One propeller moves a palm-sized submarine up and down, and it has to push about equally well both ways, around 33 mN.

It goes on a plain polished motor shaft of 0.8 mm that ends 8 mm below the motor's face. The shaft's seal housing takes the first 3.4 mm of that. The propeller turns in a round duct of 20.9 mm at its narrowest, and a slatted guard lies underneath, its inside 12.1 mm below the motor's face on the axis. The motor gives 0.32 mN m at 4,200 rpm, of which the seals take about 0.025, and 0.46 mN m when stalled. Fresh water with bits of plant and fish food. We need 100,000 a year, and the part may not need a screw or key.

Equal thrust both ways rules out curved blades, so the three blades are flat, 0.8 mm thick, set at 14°, and alike at both edges. The low angle suits the small torque; whether 33 mN is reached has to be tested.

The blades sweep 18.6 mm, which leaves about 1.1 mm to the duct, so small debris can pass. Their corners are rounded.

Polypropylene takes up no water and yields rather than cracks round a press fit. The hole is 0.75 mm for the 0.8 mm shaft, and has a small lead-in. The hub starts 0.5 mm below the seal housing, so about 3.7 mm of shaft is gripped. It is 3.6 mm across and 5.1 mm long with a rounded end, well clear of the guard.

It is injection moulded with the parting along the blades, and fed at the hub's end, which fills all three alike.

CAD program (build123d, mm):

```python
"""Dive propeller. It hangs from z = 0, the hub's top, where the shaft goes in; that is 3.9 mm below the motor's face."""

import math
from build123d import *

SHAFT_D = 0.8
DIVE_PROP_D = 19
HUB_LENGTH = 4.2
BLADES = 3
BLADE_PITCH = 14
BLADE_THICK = 0.8
DIVE_BLADE_Z = -1.8


def tan(degrees):
    return math.tan(math.radians(degrees))


def outline(*points):
    """A closed sketch through the points; a third number rounds that corner."""
    if sum(a[0] * b[1] - b[0] * a[1] for a, b in zip(points, points[1:] + points[:1])) < 0:
        points = points[::-1]
    with BuildSketch() as sketch:
        Polygon(*[p[:2] for p in points], align=None)
        for p in points:
            if len(p) > 2:
                fillet(sketch.vertices().sort_by_distance((p[0], p[1], 0))[0], p[2])
    return sketch.sketch


def rectangle(x0, x1, y0, y1, r=0):
    return outline(*[(x, y, r) if r else (x, y) for x, y in ((x0, y0), (x1, y0), (x1, y1), (x0, y1))])


def upright(*points):
    """An outline of (radius, z) revolved about Z."""
    with BuildPart() as part:
        revolve(Plane.XZ * outline(*points), Axis.Z)
    return part.part


def raised(sketch, start, end, draft=0, plane=Plane.XY):
    """The sketch extruded from one level of the plane to another, narrowing by the draft."""
    face = plane.offset(start) * sketch.face()
    with BuildPart() as part:
        extrude(face if end > start else -face, abs(end - start), taper=draft)
    return part.part


def block(x0, x1, y0, y1, z0, z1, draft=0, r=0):
    return raised(rectangle(x0, x1, y0, y1, r), z0, z1, draft)


def pilot_hole(d, a, b, draft=0):
    """A cored hole from a to b, with a lead-in at its mouth."""
    depth = (Vector(b) - Vector(a)).length
    return Plane(a, z_dir=Vector(b) - Vector(a)) * upright((0, -0.2), (d / 2 + 0.25, -0.2), (d / 2 + 0.25, 0), (d / 2, 0.3), (d / 2 - depth * tan(draft), depth), (0, depth))


def blade_plan(d):
    """One blade seen along the shaft, pointing along X."""
    r = d / 2
    return outline((0.6, -0.7), (0.6 * r, -0.36 * r, 0.3 * r), (0.97 * r, -0.3 * r, 0.2 * r), (0.97 * r, 0.3 * r, 0.2 * r), (0.6 * r, 0.36 * r, 0.3 * r), (0.6, 0.7))


d = DIVE_PROP_D
hub_d = 3.6
blade_z = DIVE_BLADE_Z

with BuildPart() as prop:
    r = hub_d / 2
    add(upright((0, 0), (r - 0.06, 0), (r, blade_z), (r - 0.05, -HUB_LENGTH - 0.9, 0.9), (0, -HUB_LENGTH - 0.9)))
    blade = Pos(0, 0, blade_z) * Rot(BLADE_PITCH, 0, 0) * block(0, d, -d, d, -BLADE_THICK / 2, BLADE_THICK / 2) & raised(blade_plan(d), -9, 3)
    for k in range(BLADES):
        add(Rot(0, 0, k * 360 / BLADES) * blade)
    add(pilot_hole(SHAFT_D - 0.05, (0, 0, 0), (0, 0, -HUB_LENGTH)), mode=Mode.SUBTRACT)  # pressed on the plain shaft, it holds five times the stall torque

result = prop.part
```
